- Housing of an air gripper: cylinder below, two jaws sliding along x above. Datum: base centre, z up.
- Piston for a 20 mm bore, 9.96 mm rod; upper stop z = 28. O-ring 9.8 x 1.9 seals the rod.
- Cover, 21.9 mm across, fills z = 4 to 10 on a DIN 472 22 mm circlip.
- Jaws 16.92 mm wide work above z = 38.9, open to both ends.
- Two 2.97 mm pins along y at x = ±10, z = 45, locked but removable; up to 306 N from each roller.
- Base: 23 H7 recess 1.5 deep, four M4 on a 30 mm circle at 45°.
- Broad faces: M6 at x = ±12, z = 34; M5 screws also pass through.
- One narrow side: two M5 ports. Both: T-slot switches reading a magnet at z = 12 to 19.
- Label 26 x 15.5 x 0.3 on one broad face.
- 7 bar, 110 g, within 42 x 32 x 60 mm. 1,000 a year.

Cylinder, jaw guide and mounting block share one piece, so their axes stay true. In steel its 32 cm³ would weigh about 250 g; 7075-T6 gives 90 g. It is milled from bar, bored on a lathe, hard anodised, then honed and lapped, so rod, piston and jaws run on the coat itself.

The channel is 17 mm wide, with its floor at z = 38.5 and walls of 5.5 mm. Set screws run down inside those walls onto the pins. The switch chambers stop at z = 30, 1 mm below the M6 holes, and leave 1 mm of metal beside the circlip groove.

The ports sit at z = 11 and 27, 6 mm off centre to clear the switch slot. A 1.5 mm drilling leads from each. The lower one ends in a 21 mm undercut, so the piston seal slides past without touching its rim. Cones of 30° lead the seals into the seat and bore. The label lies in a recess 0.5 mm deep.

CAD program (CadQuery, mm):

```python
"""Body."""

from math import cos, radians, sin, tan
import cadquery as cq

BODY_L, BODY_W, BODY_H = 38, 28, 59
BODY_CORNER = 1.5
BODY_EDGE = 0.4
CHANNEL_W, CHANNEL_DEPTH = 17, 20.5
FLOOR_Z = BODY_H - CHANNEL_DEPTH
MOUTH = 0.3  # lead-in chamfer of holes and slots
MOUNT_X, MOUNT_Z = 12, 34
MOUNT_THREAD = 6
CBORE_D, CBORE_DEPTH = 9, 5
RECESS_D, RECESS_DEPTH = 23, 1.5
BASE_PCD, BASE_ANGLE = 30, 45
BASE_THREAD, BASE_THREAD_DEPTH = 4, 12
BASE_CORE, BASE_CORE_DEPTH = 3.3, 14
PORT_Y, PORT_ZS = -6, (11, 27)
PORT_THREAD, PORT_THREAD_DEPTH = 5, 5
PORT_CORE, PORT_CORE_DEPTH = 4.2, 6.5
AIRWAY_D, AIRWAY_DEPTH = 1.5, 12
SWITCH_Y = 1.5
SWITCH_W, SWITCH_TOP, SWITCH_EDGE = 5.2, 33, 0.4
SWITCH_DEPTH = 2.1  # lips kept thin, so that the chamber takes a switch's whole height and clears the cylinder
CHAMBER_W, CHAMBER_DEPTH, CHAMBER_TOP = 6.5, 4.4, 30  # behind the lips
LABEL_L = 26
LABEL_H = 15.5
LABEL_R = 4
LABEL_Z = 12.5
LABEL_GAP, LABEL_DEPTH, LABEL_RIM = 0.25, 0.5, 0.2
BORE_D, ROOF_Z = 20, 28
ROD_HOLE_D = 10
SEAT_D = 22
SEAL_LEAD, SEAL_LEAD_ANGLE = 0.5, 30  # chamfers that an O-ring passes
SEAL_LEAD_L = SEAL_LEAD / tan(radians(SEAL_LEAD_ANGLE))
UNDERCUT_D = BORE_D + 2 * SEAL_LEAD
UNDERCUT_TOP = PORT_ZS[0] + AIRWAY_D / 2 + 0.5
ROD_GLAND_D, ROD_GLAND_W, ROD_GLAND_Z = 13.35, 2.5, 30
CIRCLIP_D = 23
CIRCLIP_GROOVE_W = 1.1
CIRCLIP_Z = 3
COVER_H = 6
CIRCLIP_TOP = CIRCLIP_Z + CIRCLIP_GROOVE_W
SEAT_TOP = CIRCLIP_TOP + COVER_H
HINGE_X, HINGE_Z = 10, 45
HINGE_HOLE_D = 3
SET_Y = (BODY_W + CHANNEL_W) / 4
SET_THREAD = 2.5
SET_CLEAR_D, SET_CLEAR_DEPTH = 2.7, 7  # plain above the thread, depth
SET_THREAD_DEPTH, SET_CORE, SET_CORE_DEPTH = 14.5, 2.05, 16
HINGE_XS, MOUNT_XS = (-HINGE_X, HINGE_X), (-MOUNT_X, MOUNT_X)
SET_HOLES = [(x, y) for x in HINGE_XS for y in (-SET_Y, SET_Y)]
BASE_HOLES = [(BASE_PCD / 2 * cos(radians(a)), BASE_PCD / 2 * sin(radians(a))) for a in range(BASE_ANGLE, 360, 90)]


def facing(origin, x_dir, normal):
    """A place on a face, with z pointing out of the metal."""
    return cq.Workplane(cq.Plane(origin=origin, xDir=x_dir, normal=normal))


def label_recess(wider=0):
    """The outline of the label's recess."""
    gap = LABEL_GAP + wider
    return cq.Sketch().rect(LABEL_L + 2 * gap, LABEL_H + 2 * gap).vertices().fillet(LABEL_R + gap)


body = (
    cq.Workplane("XY")
    .box(BODY_L, BODY_W, BODY_H, centered=(True, True, False))
    .edges("|Z").chamfer(BODY_CORNER)
    .faces("<Z or >Z").edges().chamfer(BODY_EDGE)
)

# Channel for the jaws and levers, with lead-ins along its top and at both ends
wall = CHANNEL_W / 2
channel = (
    cq.Workplane("YZ")
    .polyline([
        (-wall, FLOOR_Z), (wall, FLOOR_Z), (wall, BODY_H - MOUTH),
        (wall + MOUTH, BODY_H), (-wall - MOUTH, BODY_H), (-wall, BODY_H - MOUTH)])
    .close()
    .extrude(BODY_L / 2, both=True)
)
body = body.cut(channel)
for side in (-1, 1):
    channel_mouth = (
        cq.Workplane("YZ", origin=(side * BODY_L / 2, 0, BODY_H))
        .rect(CHANNEL_W + 2 * MOUTH, 2 * (CHANNEL_DEPTH + MOUTH))
        .workplane(offset=-side * MOUTH)
        .rect(CHANNEL_W, 2 * CHANNEL_DEPTH)
        .loft(ruled=True)
    )
    body = body.cut(channel_mouth)

# Locating recess, circlip groove, cover seat, undercut, bore, rod hole and rod seal groove; every step that squeezes a seal is a cone
recess, seat, bore, rod = RECESS_D / 2, SEAT_D / 2, BORE_D / 2, ROD_HOLE_D / 2
cylinder = (
    cq.Workplane("XZ")
    .polyline([
        (0, 0), (recess + MOUTH, 0), (recess, MOUTH), (recess, RECESS_DEPTH),
        (seat, RECESS_DEPTH + SEAL_LEAD_L), (seat, CIRCLIP_Z), (CIRCLIP_D / 2, CIRCLIP_Z),
        (CIRCLIP_D / 2, CIRCLIP_TOP), (seat, CIRCLIP_TOP + SEAL_LEAD_L), (seat, SEAT_TOP),
        (UNDERCUT_D / 2, SEAT_TOP), (UNDERCUT_D / 2, UNDERCUT_TOP), (bore, UNDERCUT_TOP + SEAL_LEAD_L), (bore, ROOF_Z),
        (rod + SEAL_LEAD, ROOF_Z), (rod, ROOF_Z + SEAL_LEAD_L),
        (rod, ROD_GLAND_Z), (ROD_GLAND_D / 2, ROD_GLAND_Z),
        (ROD_GLAND_D / 2, ROD_GLAND_Z + ROD_GLAND_W), (rod, ROD_GLAND_Z + ROD_GLAND_W),
        (rod, FLOOR_Z), (0, FLOOR_Z)])
    .close()
    .revolve(360, (0, 0, 0), (0, 1, 0))
)
body = body.cut(cylinder)

# Mounting holes and hinge pin holes, alike in both broad faces
for side in (-1, 1):
    body = (
        body.copyWorkplane(facing((0, side * BODY_W / 2, 0), (-side, 0, 0), (0, side, 0)))
        .pushPoints([(x, MOUNT_Z) for x in MOUNT_XS])
        .cskHole(CBORE_D, CBORE_D + 2 * MOUTH, 90, CBORE_DEPTH)
        .pushPoints([(x, MOUNT_Z, -CBORE_DEPTH) for x in MOUNT_XS])
        .cskHole(MOUNT_THREAD, MOUNT_THREAD + 2 * MOUTH, 90, BODY_W / 2)
        .pushPoints([(x, HINGE_Z) for x in HINGE_XS])
        .cskHole(HINGE_HOLE_D, HINGE_HOLE_D + 2 * MOUTH, 90, BODY_W / 2)
    )

# Set screw holes, down the walls onto the hinge pins
body = (
    body.copyWorkplane(facing((0, 0, BODY_H), (1, 0, 0), (0, 0, 1)))
    .pushPoints(SET_HOLES)
    .cskHole(SET_CLEAR_D, SET_CLEAR_D + 2 * MOUTH, 90, SET_CLEAR_DEPTH)
    .pushPoints(SET_HOLES)
    .hole(SET_THREAD, SET_THREAD_DEPTH)
    .pushPoints(SET_HOLES)
    .hole(SET_CORE, SET_CORE_DEPTH)
)

# Tapped holes in the base
body = (
    body.copyWorkplane(facing((0, 0, 0), (1, 0, 0), (0, 0, -1)))
    .pushPoints(BASE_HOLES)
    .cskHole(BASE_THREAD, BASE_THREAD + 2 * MOUTH, 90, BASE_THREAD_DEPTH)
    .pushPoints(BASE_HOLES)
    .hole(BASE_CORE, BASE_CORE_DEPTH)
)

# Ports, and the airways from them to either side of the piston
ports = [(0, z) for z in PORT_ZS]
body = (
    body.copyWorkplane(facing((-BODY_L / 2, PORT_Y, 0), (0, -1, 0), (-1, 0, 0)))
    .pushPoints(ports)
    .cskHole(PORT_THREAD, PORT_THREAD + 2 * MOUTH, 90, PORT_THREAD_DEPTH)
    .pushPoints(ports)
    .hole(PORT_CORE, PORT_CORE_DEPTH)
    .pushPoints(ports)
    .hole(AIRWAY_D, AIRWAY_DEPTH)
)

# Switch slots with chamfered lips
for side in (-1, 1):
    lips = (
        cq.Workplane("YZ", origin=(side * BODY_L / 2, SWITCH_Y, 0))
        .slot2D(2 * (SWITCH_TOP + SWITCH_EDGE), SWITCH_W + 2 * SWITCH_EDGE, 90)
        .workplane(offset=-side * SWITCH_EDGE)
        .slot2D(2 * SWITCH_TOP, SWITCH_W, 90)
        .loft(ruled=True)
    )
    slot = (
        cq.Workplane("YZ", origin=(side * BODY_L / 2, SWITCH_Y, 0))
        .slot2D(2 * SWITCH_TOP, SWITCH_W, 90)
        .extrude(-side * SWITCH_DEPTH)
    )
    chamber = (
        cq.Workplane("YZ", origin=(side * (BODY_L / 2 - SWITCH_DEPTH), SWITCH_Y, 0))
        .slot2D(2 * CHAMBER_TOP, CHAMBER_W, 90)
        .extrude(-side * CHAMBER_DEPTH)
    )
    body = body.cut(lips).cut(slot).cut(chamber)

# Label recess with a chamfered rim
front = cq.Workplane("XZ", origin=(0, -BODY_W / 2, LABEL_Z))
label = front.placeSketch(label_recess()).extrude(-LABEL_DEPTH)
rim = (
    front.placeSketch(label_recess(LABEL_RIM), label_recess().moved(cq.Location((0, 0, -LABEL_RIM))))
    .loft(ruled=True)
)
body = body.cut(label).cut(rim)

result = body
```
